- Hangs a camera gimbal's roll motor below a drone's nose.
- Datum: roll axis, which runs fore and aft, and the motor's rear mounting face; mm.
- Motor: 35 across, in front of the post, with four M3 threads 9.5 from the axis, up, down and to each side. Its leads plug in at the sides.
- Above: a soft-mounted plate, its underside 104.5 over the axis, with M3 threads 10 either side of the middle and 17 behind the motor's face.
- A stop pin with an M3 thread stands forward from the post, 25 straight above the axis.
- On the way up it passes a cover's window, 45 wide, from 40 behind the motor's face to 10 ahead.
- Load: 0.39 kg, centred 63 ahead of the face; 77 N in a landing, at a peak of 20 g.
- Outdoors, 60 a year.

One strip with one bend links a vertical motor face to a horizontal plate, so I laser cut it from 3 mm 5052-H32, bend it and anodise it. This alloy takes an inside radius of 3 mm without cracking, which harder sheet wouldn't.

The worst section is across the two upper screws. The load acts 17 + 63 = 80 mm ahead of them: 77 x 80 = 6.2 N m. There 28.2 mm of width remains, a modulus of 42 mm³, so the stress is about 146 MPa, three quarters of the yield. At 2 mm it would be about 328 and the post would bend.

The strip is 35 mm wide, as wide as the motor, and its lower end is rounded to match. It passes the window with 5 mm on each side. The foot turns aft and is 24 mm long, which leaves 7 mm behind the screws to bear against the plate above.

Motor and stop-pin holes are 3.4 mm, all cut in the flat. A 9 mm hole lies on the axis.

The part in CadQuery (millimetres):

```python
"""Gimbal post. The origin is where the roll axis meets the motor's mounting face; x points up and z aft."""

import math
import cadquery as cq

M3_CLEAR = 3.4
GROMMET_D = 9
SPACER_D = 6
Z_ARM = 200  # height of the drone's arms above the ground
GAP = 35  # between the drone frame's two plates, above and below its arms: a stock spacer's length
Z_FLOOR = Z_ARM - GAP / 2
GIMBAL_D = 35
GIMBAL_Z = 90
GIMBAL_BOLTS = 19
SHEET = 3
BEND_R = 3
ROLL_RANGE = (-35, 35)
PAYLOAD_T = 2
PAYLOAD_DAMPER = (16, 12, 1.4, 7, PAYLOAD_T)  # 4 x 1.5 N/mm under 0.47 kg: 18 Hz
Z_PAYLOAD = Z_FLOOR + PAYLOAD_DAMPER[1]
POST_Y, POST_FOOT, POST_SCREWS = 284, 24, [(-10, 267), (10, 267)]

ROLL_STOP_R = (GIMBAL_D + SPACER_D) / 2 / math.cos(math.radians(ROLL_RANGE[1]))


def make_angle(first, second, holes, pins):
    """A strip bent once. Its first leg lies on z = 0 with a motor's holes about the origin, and reaches first along x; it has
    holes for stop pins. The second stands up to the height second, with holes at (y, z)."""
    r = GIMBAL_D / 2
    strip = (
        cq.Workplane("XZ")
        .lineTo(first - SHEET - BEND_R, 0)
        .tangentArcPoint((first, SHEET + BEND_R), relative=False)
        .lineTo(first, second)
        .lineTo(first - SHEET, second)
        .lineTo(first - SHEET, SHEET + BEND_R)
        .tangentArcPoint((first - SHEET - BEND_R, SHEET), relative=False)
        .lineTo(0, SHEET)
        .close()
        .extrude(r, both=True)
    )
    motor_end = cq.Workplane("XY").circle(r).extrude(SHEET)
    motor_holes = cq.Workplane("XY").polarArray(GIMBAL_BOLTS / 2, 0, 360, 4).circle(M3_CLEAR / 2).extrude(SHEET)
    pin_holes = cq.Workplane("XY").pushPoints(pins).circle(M3_CLEAR / 2).extrude(SHEET)
    grommet_hole = cq.Workplane("XY").circle(GROMMET_D / 2).extrude(SHEET)
    foot_holes = cq.Workplane("YZ", origin=(first - SHEET, 0, 0)).pushPoints(holes).circle(M3_CLEAR / 2).extrude(SHEET)
    return strip.union(motor_end).cut(motor_holes).cut(pin_holes).cut(grommet_hole).cut(foot_holes)


POST = (Z_PAYLOAD - GIMBAL_Z, POST_FOOT, [(x, POST_Y - y) for x, y in POST_SCREWS], [(ROLL_STOP_R, 0)])

result = make_angle(*POST)
```
